- Sits between the two copper jaws of a sliding contact bridge and stops them from closing when they have left a fixed contact.
- The jaws lie one above the other. At each end a pad stands 2 mm proud of the jaw's inner face. The pads' side edges are bevelled over these 2 mm, so that they can climb onto the next contact.
- The fixed contacts are 16 mm thick. On a contact, the pads must take the whole spring force and the spacer none.
- Only the pads at one end pass from contact to contact. Those at the other end always stay on a collector, which is 16 mm thick too.
- A screw with a smooth 6 mm shank passes through both jaws and the spacer; its spring presses with 75 N. There are two such screws to a bridge, 36 mm apart.
- Free room round each screw: 13 mm in radius.
- Works in oil at up to 105 °C, at the jaws' own potential.
- Four bridges a unit, so 2,400 a year.

Only the length matters here. With the pads on a 16 mm contact, the jaws' inner faces are 16 + 2 x 2 = 20 mm apart. A spacer of 19 mm is then 1 mm short and takes no force from the pads.

Off the contact, the jaws close by that 1 mm at the spacer next to it and rest there, while their other end stays on the collector. The free pads then stand about 15 mm apart, and the mouth between their bevels is 4 mm wider. A 16 mm contact therefore meets the bevels and pushes the jaws open, instead of striking a square edge.

The rest is a plain tube, 12 mm outside with a 6.6 mm bore. It slides freely on the 6 mm shank and keeps well inside the room. The spacer that the jaws rest on takes about one spring's force. Over its end faces of 79 mm² that is 75 / 79 = 1 MPa on average, so strength decides nothing.

As it shares the jaws' potential it need not insulate. Free-cutting brass suits it: drill the bar, part off, done.

The model, in build123d:

```python
"""Bridge spacer."""

from functools import cache
from build123d import *

BLADE_T = 16  # all that the bridges grip
FINGER_PAD = 2
ADD = Mode.ADD


def spin(angle):
    return Rot(0, 0, angle)


def outline(points, plane=Plane.XY):
    """A closed sketch; a third number rounds that corner."""
    with BuildSketch(plane) as sketch:
        Polygon(*[p[:2] for p in points], align=None)
        for x, y, radius in (p for p in points if len(p) == 3):
            fillet(sketch.vertices().sort_by_distance((x, y, 0))[0], radius)
    return sketch.sketch


def turned(points, at=Pos(), arc=(0, 360), mode=ADD):
    """An outline (r, z) revolved."""
    revolve(at * spin(arc[0]) * outline(points, Plane.XZ), Axis.Z.located(at), arc[1] - arc[0], mode=mode)


def hoop(r0, r1, z0, z1, at=Pos(), arc=(0, 360), mode=ADD):
    turned([(r0, z0), (r1, z0), (r1, z1), (r0, z1)], at, arc, mode)


@cache
def make_bridge_spacer():
    with BuildPart() as spacer:  # keeps the jaws' free pads about 15 apart between contacts
        hoop(3.3, 6, 0, BLADE_T + 2 * FINGER_PAD - 1)
    return spacer.part


result = make_bridge_spacer()
```
